A rotor pod on a survey drone is open underneath, and this part closes it against rain and dust, carries the speed controller inside and passes that controller's heat to the rotor's downwash. From the rotor's axis, x outward, the pod's flat rim is 62 mm wide with a nose of 31 mm radius centred at x 19, narrows behind x −30 toward the arm, over shoulders of 10 mm radius and heading for a width of 41 mm at x −45, and surrounds an opening that ends at x −37; it has M3 threads at (−22, ±26) and (34, ±21). Behind x −41 the arm's clamp hangs below the rim. The controller, 58 × 32 mm and 85 g, has M3 threads in its flat base at (−23, 0) and (17, 0), and 400 pods are built a year.

A flat lid does all three jobs, so I laser-cut it from 5052 sheet and anodise it. No bends or machining are needed.

The controller is screwed straight to the sheet, so its heat has only 1.5 mm of aluminium to cross before it meets moving air, and then spreads over the whole lid. A plastic lid would keep the rain out but trap that heat. The 85 g controller is a trivial load for 1.5 mm.

The outline follows the pod's, so there is no ledge in the airstream. At the back it is cut straight at x −40.5, which leaves a 3.5 mm land behind the opening and stays clear of the arm's clamp. All six holes are 3.4 mm, plain clearance for M3. Taking out the four outer screws lowers lid and controller together.

The part in CadQuery (millimetres):

```python
"""Pod cover."""

import cadquery as cq

CLEAR = {2: 2.4, 3: 3.4, 4: 4.5, 5: 5.5}
POD_R = 31
NOSE_X = 19
SHOULDER_X = -30
NECK_X = -45
CLAMP_R = 20.5
COVER = 1.5
COVER_SCREWS = [(x, s * y) for x, y in ((-22, 26), (34, 21)) for s in (-1, 1)]
ESC_X = -3
ESC_SCREWS = ((-20, 0), (20, 0))


def pod_outline(height):
    """The pod from above: a round nose, straight flanks, and shoulders that close in on the clamp."""
    return (
        cq.Workplane("XY")
        .moveTo(NECK_X, -CLAMP_R)
        .lineTo(SHOULDER_X, -POD_R)
        .lineTo(NOSE_X, -POD_R)
        .threePointArc((NOSE_X + POD_R, 0), (NOSE_X, POD_R))
        .lineTo(SHOULDER_X, POD_R)
        .lineTo(NECK_X, CLAMP_R)
        .close()
        .extrude(height)
        .edges("|Z")
        .filter(lambda e: abs(e.Center().x - SHOULDER_X) < 1.5)
        .fillet(10)
    )


clamp_side = cq.Workplane("XY").box(POD_R, 2 * POD_R, COVER, centered=(False, True, False)).translate((NECK_X + 4.5 - POD_R, 0, 0))

cover = (
    pod_outline(COVER)
    .cut(clamp_side)
    .faces(">Z")
    .workplane(origin=(0, 0, 0))
    .pushPoints(COVER_SCREWS + [(ESC_X + x, y) for x, y in ESC_SCREWS])
    .hole(CLEAR[3])
)

result = cover
```
